- Front end of a servo motor: bolts it to a gearbox, carries the front bearing and keeps oil out. Stations in mm, rearward from the mounting face; angles from X toward Y.
- Gearbox: 100 square face, four M8 with 16 mm washers on a 115 circle at 45°; bore 58 H7 for 12 forward, then 55.
- Bearing 40 × 12, from −2 to 10, held by a screwed ring with three M4 on a 52 circle.
- Shaft seal 30 × 7, from −22.5 to −15.5. O-ring 54 × 2 in the 58 bore.
- A circlip, about 25 across when spread, is fitted through the front, just ahead of the bearing.
- Motor tube: face at 30, bore 90; four M5 on a 100 circle at 60, 120, 240 and 300°; 2 mm dowel at radius 47.2, 0°.
- Windings begin at 35.9, up to 85 across.
- Bearing load 1,760 N at peak; torque 12 N m.
- 3,000 a year.

One piece has to tie pilot, bearing, seal and motor tube to a common axis. I cast it in A356 in a gravity die, which 3,000 a year can pay for, turn the pilot first and bore the bearing seat true to it.

The flange is 10 thick. Behind it a 20 long collar follows the tube; flutes 19 across clear the 16 mm washers, which would otherwise reach the body. Each cast pad is spot faced to 18.

The bearing seat is 11.8 deep, so a 12 mm ring stands 0.2 proud and gets clamped. Ahead of it the bore narrows to 34 for 4 mm, where the circlip sits, and the 27 throat lets the clip through from the nose. The nose tapers from 50 to 42 and holds the seal in a 30 bore, 9.5 deep.

The pilot is 11.5 long, which leaves a gap of 0.5 at its end, as the gearbox's 58 bore is 12 deep. At 12 there would be no gap, and a pilot slightly over length would hold the flange off the gearbox. The nose goes on from there to its tip at −25.

The O-ring groove leaves 1.6 for a 2 mm cord, a 20% squeeze. A spigot 89.96 across and 5 long centres the tube. Draft is 1° outside and 2° in the hollow.

The model, in CadQuery:

```python
"""Front shield."""

import math
import cadquery as cq

LEAD = 0.5  # lead-in chamfer of bores, spigots and seats
DRAFT = 1  # degrees, outside of the castings
CORE_DRAFT = 2  # degrees, inside of the castings
CAST_R = 1.5  # inside corners of the castings
SPIGOT_PLAY = 0.04
POINT = 140  # degrees, point of the drills
PITCH = {3: 0.5, 4: 0.7, 5: 0.8, 12: 1.5}  # ISO coarse threads, and a fine M12
CLEAR = {3: 3.4, 4: 4.5, 5: 5.5, 8: 9}  # ISO 273 clearance holes
BODY_D = 99
FLAT_H = 96  # over the two flats
FLAT_W = 60
RIB_R = 4
RIB_BLEND = 2
TIE_PCD = 100
TIE_ANGLES = (60, 120, 240, 300)
TIE_M = 5
TIE_TAPPED = 12
DOWEL_L = 8
DOWEL_AT = 47.2
DOWEL_PLACE, DOWEL_HOLE_L = (DOWEL_AT, 0), DOWEL_L / 2 + 1
DOWEL_CLEAR_D = 2.2  # in the castings, which the spigots centre
FLANGE_W, FLANGE_T, FLANGE_R = 100, 10, 14
MOUNT_M, MOUNT_PCD = 8, 115  # circle of IEC 60072 flange 115
MOUNT_SPOT_D, MOUNT_SPOT = 18, 0.2  # cast pads are faced off for ISO 7089 washers of 16
MOUNT_RELIEF_D = 19  # flutes in the collar, for the screws' heads and washers
PILOT_D, PILOT_L = 58, 11.5  # ends 0.5 short of the shoulder in the gearbox's bore
NOSE_D, NOSE_TIP_D, NOSE_L = 50, 42, 13.5
COLLAR_L = 20
SPIGOT_L = 5  # enters before the dowel does
FRONT_ROOM_D = 85
FRONT_BOSS_D, FRONT_BOSS_H = 66, 1
FRONT_RELIEF_D, FRONT_RELIEF_L, THROAT_D = 34, 4, 27
ORING_GROOVE_W, ORING_GROOVE_H, ORING_AT = 2.65, 1.6, -4  # 20% squeeze and 74% fill in a bore of the pilot's size
SEAL_OD = 30
SEAL_DEPTH = 9.5
FRONT_BEARING = (17, 24.4, 40, 12)  # 6203: bore, over the inner ring, outside, width
RETAINER_PCD = 52
RETAINER_M = 4
RETAINER_TAPPED = 9
RETAINER_ANGLE = 90
RETAINER_NIP = 0.2  # the outer ring stands proud of the retainer's seat, so that the narrowest ring of ISO 492 is clamped too
HOUSING_BORE = 90
NOSE_AT = -PILOT_L - NOSE_L
FRONT_BEARING_AT = FLANGE_T - FRONT_BEARING[3]
RETAINER_SEAT = FLANGE_T - RETAINER_NIP
HOUSING_AT = FLANGE_T + COLLAR_L


def tan(degrees):
    return math.tan(math.radians(degrees))


def polar(radius, angle):
    return radius * math.cos(math.radians(angle)), radius * math.sin(math.radians(angle))


def circle_of(pcd, angles):
    return [polar(pcd / 2, a) for a in angles]


def turned(*profile):
    """A solid of revolution from (diameter, z) points."""
    return cq.Workplane("XZ").polyline([(d / 2, z) for d, z in profile]).close().revolve(360, (0, 0, 0), (0, 1, 0))


def drill_depth(m, tapped):
    return round(tapped + 3 * PITCH[m], 1)


def drilled(d, depth):
    """A blind hole with its point, from z = 0 downward."""
    return turned((0, 0), (d, 0), (d, -depth), (0, -depth - d / 2 / tan(POINT / 2)))


def tapped(m, depth):
    """A blind thread over its drilled hole, from z = 0 downward."""
    core, deep = m - PITCH[m], drill_depth(m, depth)
    return turned((0, 0), (m, 0), (m, -depth), (core, -depth), (core, -deep), (0, -deep - core / 2 / tan(POINT / 2)))


def body_section(z, grow=0.0):
    """A cylinder with two raised flats, whose edges are the ribs for the tie screws."""
    r, w, h = BODY_D / 2 + grow, FLAT_W / 2 + grow, FLAT_H / 2 + grow
    corner, blend = RIB_R + grow, RIB_BLEND - grow
    # the blend's centre lies beside the rib and outside the cylinder
    blend_x = w + blend
    blend_y = math.sqrt((r + blend) ** 2 - blend_x**2)
    root_x, root_y = blend_x * r / (r + blend), blend_y * r / (r + blend)
    return (
        cq.Workplane("XY", origin=(0, 0, z))
        .moveTo(root_x, -root_y)
        .threePointArc((r, 0), (root_x, root_y))
        .tangentArcPoint((w, blend_y), relative=False)
        .lineTo(w, h - corner)
        .tangentArcPoint((w - corner, h), relative=False)
        .lineTo(corner - w, h)
        .tangentArcPoint((-w, h - corner), relative=False)
        .lineTo(-w, blend_y)
        .tangentArcPoint((-root_x, root_y), relative=False)
        .threePointArc((-r, 0), (-root_x, -root_y))
        .tangentArcPoint((-w, -blend_y), relative=False)
        .lineTo(-w, corner - h)
        .tangentArcPoint((corner - w, -h), relative=False)
        .lineTo(w - corner, -h)
        .tangentArcPoint((w, corner - h), relative=False)
        .lineTo(w, -blend_y)
        .tangentArcPoint((root_x, -root_y), relative=False)
        .close()
        .val()
    )


def front_skin():
    """Flange and collar as cast; the die parts at the back of the flange."""
    top = cq.Workplane("XY", origin=(0, 0, FLANGE_T))
    outline = cq.Sketch().rect(FLANGE_W, FLANGE_W).vertices().fillet(FLANGE_R)
    flange = top.placeSketch(outline).extrude(-FLANGE_T, taper=DRAFT)
    collar = cq.Solid.makeLoft([body_section(FLANGE_T, COLLAR_L * tan(DRAFT)), body_section(HOUSING_AT)], True)
    flutes = (
        cq.Workplane("XY", origin=(0, 0, FLANGE_T))
        .polarArray(MOUNT_PCD / 2, 45, 360, 4)
        .circle(MOUNT_RELIEF_D / 2)
        .extrude(COLLAR_L, taper=-DRAFT)
    )
    return flange.union(cq.Workplane(obj=collar)).cut(flutes)


def front_room():
    """The cored hollow for the end turns, with the raised seat of the retainer."""
    top, floor = HOUSING_AT + SPIGOT_L, RETAINER_SEAT - FRONT_BOSS_H
    foot = FRONT_ROOM_D - 2 * (top - floor) * tan(CORE_DRAFT)
    half = (
        cq.Sketch()
        .polygon([
            (0, RETAINER_SEAT),
            (FRONT_BOSS_D / 2, RETAINER_SEAT),
            (FRONT_BOSS_D / 2 + FRONT_BOSS_H, floor),
            (foot / 2, floor),
            (FRONT_ROOM_D / 2, top),
            (0, top),
            (0, RETAINER_SEAT),
        ])
        .vertices("<Y")
        .fillet(CAST_R)
    )
    return cq.Workplane("XZ").placeSketch(half).revolve(360, (0, 0, 0), (0, 1, 0))


def front_outside():
    """Turned outside, from the nose to the mounting face: (diameter, z)."""
    root = PILOT_D - 2 * ORING_GROOVE_H
    near, far = ORING_AT - ORING_GROOVE_W / 2, ORING_AT + ORING_GROOVE_W / 2
    return [(NOSE_TIP_D, NOSE_AT), (NOSE_D, -PILOT_L), (PILOT_D - 2 * LEAD, -PILOT_L), (PILOT_D, LEAD - PILOT_L), (PILOT_D, near), (root, near), (root, far), (PILOT_D, far), (PILOT_D, 0)]


def spigot(face, way):
    """The centring ring that stands on a joint face, from its root to its end."""
    d, end = HOUSING_BORE - SPIGOT_PLAY, face + way * SPIGOT_L
    return [(d, face), (d, end - way * LEAD), (d - 2 * LEAD, end)]


def front_bearing_bore():
    seat, relief = FRONT_BEARING[2], FRONT_BEARING_AT - FRONT_RELIEF_L
    return [(seat + 2 * LEAD, RETAINER_SEAT), (seat, RETAINER_SEAT - LEAD), (seat, FRONT_BEARING_AT), (FRONT_RELIEF_D, FRONT_BEARING_AT), (FRONT_RELIEF_D, relief), (THROAT_D, relief)]


def seal_bore():
    return [(SEAL_OD + 2 * LEAD, NOSE_AT), (SEAL_OD, NOSE_AT + 3 * LEAD), (SEAL_OD, NOSE_AT + SEAL_DEPTH), (THROAT_D, NOSE_AT + SEAL_DEPTH)]


shield = (
    front_skin()
    .union(turned((0, NOSE_AT), *front_outside(), (0, 0)))  # nose and pilot
    .union(turned((0, HOUSING_AT), *spigot(HOUSING_AT, 1), (0, HOUSING_AT + SPIGOT_L)))
    .cut(front_room())
    .cut(turned((0, RETAINER_SEAT), *front_bearing_bore(), *seal_bore()[::-1], (0, NOSE_AT)))
    .copyWorkplane(cq.Workplane("XY", origin=(0, 0, FLANGE_T)))
    .polarArray(MOUNT_PCD / 2, 45, 360, 4)
    .cboreHole(CLEAR[MOUNT_M], MOUNT_SPOT_D, MOUNT_SPOT, FLANGE_T)
)
for x, y in circle_of(RETAINER_PCD, [RETAINER_ANGLE + i * 120 for i in range(3)]):
    shield = shield.cut(tapped(RETAINER_M, RETAINER_TAPPED).translate((x, y, RETAINER_SEAT)))
for x, y in circle_of(TIE_PCD, TIE_ANGLES):
    shield = shield.cut(tapped(TIE_M, TIE_TAPPED).translate((x, y, HOUSING_AT)))
shield = shield.cut(drilled(DOWEL_CLEAR_D, DOWEL_HOLE_L).translate((*DOWEL_PLACE, HOUSING_AT)))

result = shield
```
